Each of a small quadcopter's four rotors is driven through a right angle, and this is the larger wheel of the pair, 400,000 a year. In mm from the motor's axis, which crosses the vertical rotor axis, a 9-tooth pinion (module 0.3, 20°, profile shift 0.3) lies 7.6 to 10.4 out from the rotor axis and drives the wheel from above, at 28,000 rpm for about 4,550 at the rotor. The wheel grips a knurled steel seat 2.2 across, between a shaft head at z -7.2 and a shim 3 across at -4.2, passes 10 mN m, 39 when a rotor is suddenly blocked, and 1 N of lift, and has room out to a radius of 10.4 and down to -8.3, round a fixed tube 7.2 across that ends at -4.

The speeds ask for about 6.2 to 1, so nine pinion teeth need 56 here. I mould the wheel in acetal, which runs well against a plastic pinion without grease; the core forms the teeth and the dish in one pull.

The teeth run only from 8.2 to 9.5 mm radius. Their pressure angle grows from 16° to 34° over that width. Further in, the pinion's involute ends at 7.9 mm; further out, the teeth turn to points. The pinion overlaps them at both ends, so small errors along the motor's axis do no harm. At 39 mN m a tooth carries about 4.4 N. Backlash is 0.1 mm.

A dished web, 1 mm thick, lets the rim rise round the fixed tube. The hub is 3 mm long with a 2.14 mm bore, for 0.06 mm of grip on the knurl. Its upper end narrows to 3 mm, so it bears only on the shim. The web has six 3 mm holes.

The part in FreeCAD (millimetres):

```python
"""Crown gear."""

from math import acos, cos, pi, radians, sin, tan

import FreeCAD as App
import Part
from FreeCAD import Vector

LEAD_IN = 0.3
MODULE, PINION_Z, GEAR_Z, SHIFT, PRESSURE, BACKLASH = 0.3, 9, 56, 0.3, 20, 0.1
RATIO = GEAR_Z / PINION_Z
GEAR_IN, GEAR_OUT, GEAR_ROOT, GEAR_WEB, GEAR_BOTTOM = 8.2, 9.5, -1.85, -5.4, -7.2
BEARING_LOW = -4
SHIM_T = 0.2  # the hub is drawn for this shim; at assembly one of 0.1 or 0.3 in its place raises or lowers the wheel, to set the depth of the mesh
SEAT_D = 2.2
KNURL_GRIP = 0.06


def slope(angle):
    return tan(radians(angle))


def involute(angle):
    return tan(angle) - angle


BASE_R = MODULE * PINION_Z / 2 * cos(radians(PRESSURE))


def half_tooth(r):
    """Half the angle that a pinion tooth fills at radius r, in radians."""
    return (pi / 2 + 2 * SHIFT * slope(PRESSURE)) / PINION_Z + involute(radians(PRESSURE)) - involute(acos(min(BASE_R / r, 1)))


def crown_tooth():
    """At its inner and outer ends the tooth is that of a rack, with a larger pressure angle at the outer one; straight lines join the two."""
    sections = []
    for x, levels in ((GEAR_IN, (GEAR_ROOT - 0.05, -1.2)), (GEAR_OUT, (GEAR_ROOT - 0.05, -1.68, -1.28))):
        r = x / RATIO
        flank = tan(acos(BASE_R / r))
        half = (2 * pi * x / GEAR_Z - 2 * r * half_tooth(r) - BACKLASH) / 2
        rows = [(min(half - (z + r) * flank, pi * x / GEAR_Z - 0.04), z) for z in levels]
        sections.append(Part.makePolygon([Vector(x, s * y, z) for s in (1, -1) for y, z in rows[::s]], True))
    return Part.makeLoft(sections, True, True)


hub, web = BEARING_LOW - SHIM_T, GEAR_WEB - 1
bore = (SEAT_D - KNURL_GRIP) / 2
profile = [(bore, GEAR_BOTTOM + LEAD_IN), (bore + LEAD_IN, GEAR_BOTTOM), (2.1, GEAR_BOTTOM), (2.2, web),
           (GEAR_OUT + 0.05, web), (GEAR_OUT + 0.1, GEAR_ROOT), (GEAR_IN - 0.05, GEAR_ROOT),
           (GEAR_IN - 0.1, GEAR_WEB), (2.2, GEAR_WEB), (2.1, hub - 0.3), (1.6, hub - 0.3), (1.5, hub), (bore, hub)]
outline = Part.makePolygon([Vector(x, 0, z) for x, z in profile], True)
gear = Part.Face(outline).revolve(Vector(0, 0, 0), Vector(0, 0, 1), 360)

tooth = crown_tooth()
gear = gear.fuse([tooth.rotated(Vector(0, 0, 0), Vector(0, 0, 1), k * 360 / GEAR_Z) for k in range(GEAR_Z)])

holes = [Part.makeCylinder(1.5, GEAR_ROOT - GEAR_BOTTOM, Vector(5.2 * cos(k * pi / 3), 5.2 * sin(k * pi / 3), GEAR_BOTTOM))
         for k in range(6)]
gear = gear.cut(holes)

result = gear
Part.show(result)
```
